Rear half of an upright buffer chamber; 4,000 a year. Datum: the gel holder's landing, y up; x to the right seen from outside, z outward from the joint; mm.

- Holder: 120 wide, 8 to this side, to y -134. Put in reversed, its key reaches z 10 above y -29, and must be stopped.
- Electrode 92 x 82 x 0.8 at y -76, inner face z 7; M5 stud, collar 12 x 1.5, O-ring 1.5.
- Collar 125 x 20 overall, to y -16, with a notch 5 wide right through it at x 0 for the key; gasket rim y -12, out to z 20.5.
- Front half: 2 mm cord in its groove; 2.9 screws enter it at x ±72.5, y -22, -56, -90, -124; (±60, -144.5); (±20, -148.5).
- M4 standoffs at (±62, z 26), washer tops y -135.2.
- Fittings, pitch 1: fill M6 (-14, -29), overflow M10 (-34, -20), level M8 (36, -31), drain M6 (0, -140), thermostat and thermistor M6 (48.5, -55), (48.5, -97).

Frothing buffer, 60 °C.

All six fittings meet this half, so the mould carries six unscrewing cores and the threads need no tapping. PP with 30% glass stands the buffer and keeps the joint face stiff; walls are 3 mm.

The lower part is 8.5 deep, close behind the holder. Above y -36.5 it widens into a head space 92 wide and 15.3 deep, where froth can settle and the fill and overflow open clear of the holder. A dimple 1.7 deep lets the level sensor sit further from the holder.

A rib 2.4 wide crosses the head space and comes forward to z 8.6. A reversed key, at z 10, lands on its top and holds the holder about 16.5 mm high, so the mistake shows.

The joint face is flat, to press the cord, with twelve 3.1 mm clearance holes. Pips hold the electrode 0.7 mm off the wall for rinsing. The slots in the feet open along the mould's pull and need no side cores.

CAD program (build123d, mm):

```python
"""Chamber back. It has all the ports. A rib across the head space stops a reversed cassette; a dimple keeps the level prism well clear of the cassette."""

from math import copysign
from build123d import *

WALL = 3
DRAFT = 1
COLLAR_T = 1.5
COLLAR_H = 16
SLOT = (122, 17)
STACK_Y, STACK_ROOM = -76, (92, 82)  # for an 80 x 90 membrane
TANK_FLOOR, TANK_SUMP, TANK_MOUTH, TANK_Z, FLANGE_X, FLANGE_T, MOUTH_Z = -135.5, -141.5, -12, SLOT[1] / 2, 77, 4, 20.5
HEAD_W = 92
HEAD_FLOOR = -36.5
HEAD_Z = 15.3
WELL_D = 10.5
WELL_Z = 17
JOINT_SCREWS = [(s * x, y) for x, y in (*((72.5, -22 - 34 * k) for k in range(4)), (60, -144.5), (20, -148.5)) for s in (-1, 1)]
TANK_FOOT = -135.2
FOOT_X = 62
FOOT_Z = 26
FOOT_T = 3
BOSS_Z = 14.5
HEAD_BOSS_Z = 23
FILL_AT, OVERFLOW_AT, LEVEL_AT, DRAIN_AT = (-14, -29), (-34, -20), (36, -31), (0, TANK_SUMP + 1.5)
CUTOUT_AT = (48.5, -55)
PROBE_AT = (48.5, -97)
TANK_PORTS = [  # place, thread, its inner and outer end
    (FILL_AT, 6, HEAD_Z, HEAD_BOSS_Z), (OVERFLOW_AT, 10, HEAD_Z, HEAD_BOSS_Z), (LEVEL_AT, 8, WELL_Z, HEAD_BOSS_Z),
    *((at, 6, TANK_Z, BOSS_Z) for at in (DRAIN_AT, CUTOUT_AT, PROBE_AT))]
ELECTRODE = (*STACK_ROOM, 0.8)
ELECTRODE_Z = 7
STUD_D = 5
STUD_COLLAR = (12, 1.5)
SEAT_Z = ELECTRODE_Z + ELECTRODE[2] + STUD_COLLAR[1]
RING_SEAT = 1.2
FRONT = Plane.XZ
CUT = Mode.SUBTRACT


def both(points):
    """The right half of an outline with its mirror image."""
    return points + [(-p[0], *p[1:]) for p in reversed(points) if p[0]]


def outline(points, radius=0, grow=0):
    """A polygon with round corners, grown all round; a third number is that corner's own radius."""
    corners = [Vector(p[:2]) for p in points]
    ways = [(b - a).normalized() for a, b in zip(corners, corners[1:] + corners)]
    grow *= copysign(1, sum(a.cross(b).Z for a, b in zip(corners, corners[1:] + corners)))
    turns = list(zip(ways[-1:] + ways, ways))
    corners = [c + (a + b).cross(Vector(0, 0, grow)) / (1 + a.dot(b)) for c, (a, b) in zip(corners, turns)]
    with BuildSketch() as s:
        Polygon(*corners, align=None)
        for p, corner, (a, b) in zip(points, corners, turns):
            if r := (*p, radius)[2]:
                fillet(s.vertices().sort_by_distance(corner)[0], r + grow * copysign(1, a.cross(b).Z))
    return s.sketch


def rect(x0, x1, y0, y1, radius=0):
    return outline([(x0, y0), (x1, y0), (x1, y1), (x0, y1)], radius)


def pad(width, height, radius=0, at=(0, 0)):
    return rect(at[0] - width / 2, at[0] + width / 2, at[1] - height / 2, at[1] + height / 2, radius)


def prism(sketch, start, end, plane=Plane.XY, taper=0):
    with BuildPart() as p:
        with BuildSketch(plane.offset(start)):
            add(sketch)
        extrude(amount=end - start, taper=taper)
    return p.part


def dots(points, d):
    with BuildSketch() as s:
        with Locations(*points):
            Circle(d / 2)
    return s.sketch


def pegs(points, d, start, end, plane=Plane.XY, taper=0):
    """Round bosses or holes, d across at their start."""
    return prism(dots(points, d), start, end, plane, taper)


def tank_outline(half, drop, radius, top=10):
    """Upright sides, and a floor that falls to the drain in the middle."""
    floor = TANK_SUMP + (TANK_FLOOR - TANK_SUMP) * half / (SLOT[0] / 2) - drop
    return [(-half, top), (-half, floor, radius), (0, TANK_SUMP - drop), (half, floor, radius), (half, top)]


def tank(head_w, wall):
    """The room for the cassette, a flared socket for the deck's collar, and a head space for gas and froth; grown by a wall."""
    half, step = SLOT[0] / 2, -COLLAR_H - 1
    flare = lambda size, play, lead: [(size - 1, step - 3), (size + COLLAR_T + play, step), (size + COLLAR_T + play, TANK_MOUTH - 2),
                                      (size + COLLAR_T + play + lead, TANK_MOUTH + 0.5), (size + COLLAR_T + play + lead, 10)]
    socket = both(flare(half, 1.1, 1.2)), [(y, z) for z, y in both(flare(TANK_Z, 0.2, 2.5))]
    head = both([(head_w / 2, HEAD_FLOOR - 8), (head_w / 2, 10)]), [(HEAD_FLOOR - 6, 0), (HEAD_FLOOR, HEAD_Z), (10, HEAD_Z), (10, 0)]
    with BuildPart() as p:
        add(prism(outline(tank_outline(half, 0, 1), grow=wall), 0, TANK_Z + wall, taper=DRAFT))
        for face, side in (socket, head):
            add(prism(outline(face, grow=wall), 0, MOUTH_Z, taper=DRAFT) & prism(outline(side, grow=wall), -FLANGE_X, FLANGE_X, Plane.YZ))
    return p.part


def chamber_half(head_w):
    """A tray with joint flange, mouth flange and two braced feet. Pips hold the electrode square and off the wall, so the rinse passes behind it."""
    sole, keel = TANK_FOOT + 0.8, JOINT_SCREWS[-1][1] - 4
    gusset = prism(outline([(sole, 0), (sole + 16, 0), (sole + 16, 10), (sole + 2, FOOT_Z + 3), (sole + 0.3, FOOT_Z + 3)]), -2, 2, Plane.YZ)
    gusset &= prism(pad(2.4, 40, at=(0, sole)), 0, FOOT_Z + 4, taper=0.5)
    pips = lambda y: [(s * (ELECTRODE[0] / 2 - 8), STACK_Y + y) for s in (-1, 1)]
    with BuildPart() as p:
        add(tank(head_w, WALL))
        split(bisect_by=FRONT.offset(1 - TANK_MOUTH))
        add([prism(rect(-FLANGE_X, FLANGE_X, keel, TANK_MOUTH - 1, 2) & outline(tank_outline(FLANGE_X, 13.5, 8)), 0, FLANGE_T, taper=DRAFT),
             prism(rect(0.5 - FLANGE_X, FLANGE_X - 0.5, TANK_MOUTH - WALL, TANK_MOUTH), 0, MOUTH_Z, taper=0.5),
             *(prism(pad(12, FOOT_T + 0.4, at=(s * FOOT_X, TANK_FOOT + FOOT_T / 2)), 0, FOOT_Z + 5, taper=0.5) for s in (-1, 1)),
             *(Pos(X=s * (FOOT_X - 5.8)) * gusset for s in (-1, 1)),
             pegs([(0, STACK_Y)], 13, TANK_Z, BOSS_Z, taper=DRAFT)])
        add([tank(head_w, 0), *(prism(rect(s * FOOT_X - 2.25, s * FOOT_X + 2.25, FOOT_Z - 2.25, FOOT_Z + 9, 2), -TANK_FOOT - 7, 1 - TANK_FOOT, FRONT) for s in (-1, 1))], mode=CUT)
        for d, depth in ((STUD_D + 0.2, BOSS_Z), (8.8, SEAT_Z + RING_SEAT), (STUD_COLLAR[0] + 0.4, SEAT_Z)):
            add(pegs([(0, STACK_Y)], d, 0, depth), mode=CUT)
        add([pegs(pips(-30) + pips(30), 3, TANK_Z, ELECTRODE_Z + ELECTRODE[2]), pegs(pips(-ELECTRODE[1] / 2 - 1.8), 3, TANK_Z, ELECTRODE_Z)])
    return p.part


with BuildPart() as p:
    add([chamber_half(HEAD_W), Part() + [pegs([at], d + 5.8, 1, top, taper=DRAFT) for at, d, _, top in TANK_PORTS] - tank(HEAD_W, 1)])
    add(prism(rect(-1.2, 1.2, HEAD_FLOOR - 4, TANK_MOUTH - 0.5), HEAD_Z + 0.5, TANK_Z + 0.1, taper=DRAFT) & tank(HEAD_W, 1))
    add([*(pegs([at], d, start - 0.2, top) for at, d, start, top in TANK_PORTS), pegs(JOINT_SCREWS, 3.1, 0, FLANGE_T)], mode=CUT)
    add(pegs([LEVEL_AT], WELL_D, HEAD_Z, WELL_Z), mode=CUT)

result = p.part
```
